- Fixed part of a small outrunner motor: it carries stator and bearings and stands on a quadcopter's arm. Heights count from the arm's face.
- Arm: 3 mm thick; four M2 x 5 screws from below on a 9 mm circle.
- Two ball bearings, 1.5 x 4 x 2 mm: one from 0 to 2 mm, one from 8.2 to 10.2 mm.
- Stator: from 3.7 to 9.65 mm, bore 5.04 mm with a flat 2.32 mm from the axis. Its winding hangs down to 2.85 mm.
- Turning ring outside: 14.2 mm across, lower edge at 3.2 mm.
- Three 1.2 mm leads leave side by side along the arm, and must not touch the ring.
- Loads: 2.3 N upward, 20 mN m, crash knocks.
- 8,000 a year.

Bearings and stator must share one axis, so the base is a turned part with milled feet. Aluminium 6061-T6 keeps it light and holds the M2 threads.

The tube is 5 mm across. A bearing is pressed into a 3.99 mm seat at each end, against a land left by the 3.3 mm bore. The wall is 0.5 mm at the upper seat and 0.3 mm at the flat that clocks the stator. A 6 mm shoulder sets the stator's height.

The four feet are 2 mm thick, so a 5 mm screw ends flush with their tops. A 6 mm screw would reach 3 mm and touch the winding.

The leads come down through a 4.2 x 2.6 mm window and leave by an undercut 1.6 mm high. Above them a bridge joins the two inboard feet. Its wall rises to 2.9 mm, 0.3 mm below the ring, and keeps the leads off it.

The model, in build123d:

```python
"""Motor base."""

import math
from build123d import *

M2 = 2
MOTOR_D = 14.2
MOTOR_PCD = 9  # four M2 on a 9 mm circle: the standard foot of 11xx motors
FOOT_W, FOOT_H, SCALLOP_R = 3.6, 2, 2.5
GUARD_H, GUARD_T = 2.9, 1  # the bridge between the inboard feet, which keeps the leads off the rotor
LEAD_WAY_H, LEAD_WAY_D, LEAD_WAY_AT = 1.6, 8, 9  # the round undercut that the leads leave by
LEAD_WINDOW, LEAD_WINDOW_AT = (4.2, 2.6), 4.7
SHOULDER_D, STATOR_Z, TUBE_D, TUBE_TOP, TUBE_BORE = 6, 3.7, 5, 10.2, 3.3
TUBE_FLAT = 2.3  # from the axis: it clocks the laminations
BEARING_W = 2
SEAT_D = 3.99
LEAD_IN = 0.1


def cos(degrees):
    return math.cos(math.radians(degrees))


def sin(degrees):
    return math.sin(math.radians(degrees))


MOTOR_HOLES = [(MOTOR_PCD / 2 * cos(a), MOTOR_PCD / 2 * sin(a)) for a in (45, 135, 225, 315)]
BEARING_ZS = (0, TUBE_TOP - BEARING_W)
ON_BASE = (Align.CENTER, Align.CENTER, Align.MIN)


def rounded_outline(corners):
    """A flat shape through corners (x, y, radius)."""
    points, bends = [Vector(x, y) for x, y, _ in corners], []
    for k, (corner, (_, _, radius)) in enumerate(zip(points, corners)):
        back, on = ((points[(k + step) % len(points)] - corner).normalized() for step in (-1, 1))
        leg = radius / math.tan(math.acos(back.dot(on)) / 2)
        bends.append((corner + back * leg, corner + on * leg, -back, radius))
    with BuildSketch(mode=Mode.PRIVATE) as shape:
        with BuildLine():
            for (start, end, way, radius), following in zip(bends, bends[1:] + bends[:1]):
                if radius:
                    TangentArc(start, end, tangent=way)
                Line(end, following[0])
        make_face()
    face = shape.sketch.face()
    return face if face.normal_at().Z > 0 else -face


def base_openings():
    """What is cut right through round the base's feet: three scallops, two round tips, and the window for the leads toward -x."""
    edge, far = FOOT_W / 2, MOTOR_D
    scallop = rounded_outline([(edge, edge, SCALLOP_R), (far, edge, 0), (far, far, 0), (edge, far, 0)])
    with BuildSketch(mode=Mode.PRIVATE) as openings:
        with PolarLocations(MOTOR_PCD / 2, 2, -45, 180):
            Rectangle(far / 2, 2 * FOOT_W, align=(Align.MIN, Align.CENTER))
            Circle(edge, mode=Mode.SUBTRACT)
        with PolarLocations(0, 3, -135, 270):
            add(scallop)
        with Locations((-LEAD_WINDOW_AT, 0)):
            SlotOverall(*LEAD_WINDOW, rotation=90)
    return openings.sketch


bore, seat, tube, shoulder, rim = TUBE_BORE / 2, SEAT_D / 2, TUBE_D / 2, SHOULDER_D / 2, MOTOR_D / 2
openings = base_openings()
with BuildPart() as base:
    with BuildSketch(Plane.XZ):
        Polygon((seat + LEAD_IN, 0), (rim, 0), (rim, GUARD_H), (rim - GUARD_T, GUARD_H), (rim - GUARD_T, FOOT_H), (shoulder, FOOT_H), (shoulder, STATOR_Z),
                (tube, STATOR_Z), (tube, TUBE_TOP - LEAD_IN), (tube - LEAD_IN, TUBE_TOP), (seat + LEAD_IN, TUBE_TOP), (seat, TUBE_TOP - LEAD_IN),
                (seat, BEARING_ZS[1]), (bore, BEARING_ZS[1]), (bore, BEARING_W), (seat, BEARING_W), (seat, LEAD_IN), align=None)
    revolve(axis=Axis.Z)
    with BuildSketch(Plane.XY.offset(FOOT_H)):  # the wall stays on the inboard side only
        Circle(MOTOR_D)
        Circle(rim - 2 * GUARD_T, mode=Mode.SUBTRACT)
        Polygon((0, 0), (-MOTOR_D, MOTOR_D), (-MOTOR_D, -MOTOR_D), align=None, mode=Mode.SUBTRACT)
    extrude(amount=GUARD_H, mode=Mode.SUBTRACT)
    extrude(openings, amount=GUARD_H, mode=Mode.SUBTRACT)
    with Locations((-LEAD_WAY_AT, 0)):
        Cylinder(LEAD_WAY_D / 2, LEAD_WAY_H, align=ON_BASE, mode=Mode.SUBTRACT)
    with Locations((TUBE_FLAT, 0, STATOR_Z)):
        Box(TUBE_D, TUBE_D, TUBE_TOP, align=(Align.MIN, Align.CENTER, Align.MIN), mode=Mode.SUBTRACT)
    with Locations(*MOTOR_HOLES):
        Cylinder(M2 / 2, FOOT_H, align=ON_BASE, mode=Mode.SUBTRACT)

result = base.part
```
